Visitors put papers, cups and parcels on this tray, up to 10 kg, and some will lean on it with 150 N, on a rear corner or on the rail above.

Heights from the ground, x and y from the robot's middle, y rearward. Two arms carry it: 6.35 mm plates standing on edge at x ±118.2, top edge at 455.5, from y -92 to 205, with M3 threads in the top edge at y -16 and 120. The arms' undersides are at 438 as far as y 140, then rise to 448. Four 15 mm rail posts stand on the tray at (±162, -40) and (±164, 165), with M4 threads in their lower ends; leaning on the rail's rear corner puts about 175 N on one rear post. The wall in front of the tray is at y -79. Stay within 420 mm of width and y 235. Wiped daily. 1,500 a year.

The hard case is outside the arms, where a rear post stands 46 mm off: 175 N x 46 mm is 8 N m. Spread over some 100 mm of 2.5 mm floor this is about 77 MPa, far more than ABS bears. PA6-GF30 should bear it, which a load test has to show, and moulding gives rim, ribs and colour in one piece.

The tray is 350 x 300 mm with 40 mm corners and a 3 mm lip against sliding. Nine cross ribs, 1.5 mm thick, stiffen the floor between the arms. Seven are 11 mm deep, hidden by the arms; the last two, where the arms get shallower, are 7 mm and stay above the tray's lower edge.

Four lugs fit between the arms with 0.2 mm of play and centre the tray. Its M3 screws are countersunk from above, so papers lie flat. Notches in the front edge let it down over the arms.

The model, in FreeCAD:

```python
"""Tray."""

import math

import FreeCAD as App
import Part
from FreeCAD import Vector

SIDES = (1, -1)
WALL = 2.5
HEAVY = 6.35
CLEAR = {2.2: 2.6, 2.9: 3.4, 3: 3.4, 3.5: 4, 4: 4.5, 5: 5.5}  # clearance holes by screw size
SINK = {3: (6.72, 2), 4: (8.96, 2.5)}  # ISO 10642: head and key
LEDGE_GAP = 0.2
TUBE_X = 100
TUBE_W = 30
TRAY, TRAY_Y, TRAY_Z, TRAY_LIP, TRAY_CORNER = (350, 300, 13), 74, 448, 3, 40
TRAY_FLOOR = TRAY_Z + TRAY[2] - TRAY_LIP
TRAY_SCREWS = (-16, 120)
TRAY_LUG = (16, 7)
RIB_Y, RIB_PITCH, RIB_T, RIB_DEPTHS = -67, 34, 1.5, (11,) * 7 + (7, 7)
RAIL_POSTS = [(s * x, y) for x, y in ((162, -40), (164, 165)) for s in SIDES]
TUBE_OUT = TUBE_X + TUBE_W / 2


def outline(centre, length, width, corner=0):
    x, y = length / 2 - corner, width / 2 - corner
    corners = [centre + Vector(sx * x, sy * y, 0) for sx, sy in ((1, 1), (-1, 1), (-1, -1), (1, -1))]
    if not corner:
        return Part.makePolygon(corners + corners[:1])
    arcs = [
        Part.makeCircle(corner, c, Vector(0, 0, 1), 90 * i, 90 * (i + 1))
        for i, c in enumerate(corners)
    ]
    edges = []
    for i, arc in enumerate(arcs):
        following = arcs[(i + 1) % 4]
        edges += [arc, Part.makeLine(arc.Vertexes[-1].Point, following.Vertexes[0].Point)]
    return Part.Wire(edges)


def tapered(centre, length, width, height, taper, corner=0):
    """Block from its outline at centre, up or down by height; a positive taper narrows it."""
    inset = abs(height) * math.tan(math.radians(taper))
    start = outline(centre, length, width, corner)
    end = outline(
        centre + Vector(0, 0, height),
        length - 2 * inset,
        width - 2 * inset,
        corner - inset if corner else 0,
    )
    return Part.makeLoft([start, end], True, True)


def tray_notches():  # in the front edge, over the arms
    return [
        tapered(
            Vector(s * (TUBE_OUT + HEAVY / 2), TRAY_Y - TRAY[1] / 2, TRAY_FLOOR - WALL),
            HEAVY + 1.5, 10, -TRAY[2], -2,
        )
        for s in SIDES
    ]


TRAY_FIXINGS = [(s * (TUBE_OUT + HEAVY / 2), y) for y in TRAY_SCREWS for s in SIDES]

floor = TRAY_FLOOR - WALL
top = TRAY_Z + TRAY[2]

tray = tapered(Vector(0, TRAY_Y, TRAY_Z), TRAY[0], TRAY[1], TRAY[2], 1, TRAY_CORNER)
tray = tray.makeFillet(1, [e for e in tray.Edges if e.CenterOfMass.z > top - 0.01])
tray = tray.cut(
    tapered(Vector(0, TRAY_Y, TRAY_Z), TRAY[0] - 4, TRAY[1] - 4, floor - TRAY_Z, 2, TRAY_CORNER - 2)
)
tray = tray.cut(
    tapered(
        Vector(0, TRAY_Y, TRAY_FLOOR),
        TRAY[0] - 2 * WALL, TRAY[1] - 2 * WALL, TRAY_LIP, -2, TRAY_CORNER - WALL,
    )
)

ribs = [  # between the arms
    tapered(Vector(0, RIB_Y + k * RIB_PITCH, floor), 2 * TUBE_OUT - 2, RIB_T, -depth, 0.6)
    for k, depth in enumerate(RIB_DEPTHS)
]
lugs = [  # lugs that locate it between the arms
    tapered(
        Vector(s * (TUBE_OUT - LEDGE_GAP - RIB_T / 2), y, floor),
        RIB_T, TRAY_LUG[0], -TRAY_LUG[1], 0.6,
    )
    for y in TRAY_SCREWS
    for s in SIDES
]
tray = tray.multiFuse(ribs + lugs).removeSplitter()

sink = SINK[3][0] / 2  # a 90 degree countersink is as deep as its radius
for x, y in TRAY_FIXINGS:
    tray = tray.cut(Part.makeCylinder(CLEAR[3] / 2, WALL, Vector(x, y, floor)))
    tray = tray.cut(Part.makeCone(0, sink, sink, Vector(x, y, TRAY_FLOOR - sink)))
for notch in tray_notches():
    tray = tray.cut(notch)
for x, y in RAIL_POSTS:
    tray = tray.cut(Part.makeCylinder(CLEAR[4] / 2, WALL, Vector(x, y, floor)))

result = tray.removeSplitter()
Part.show(result)
```
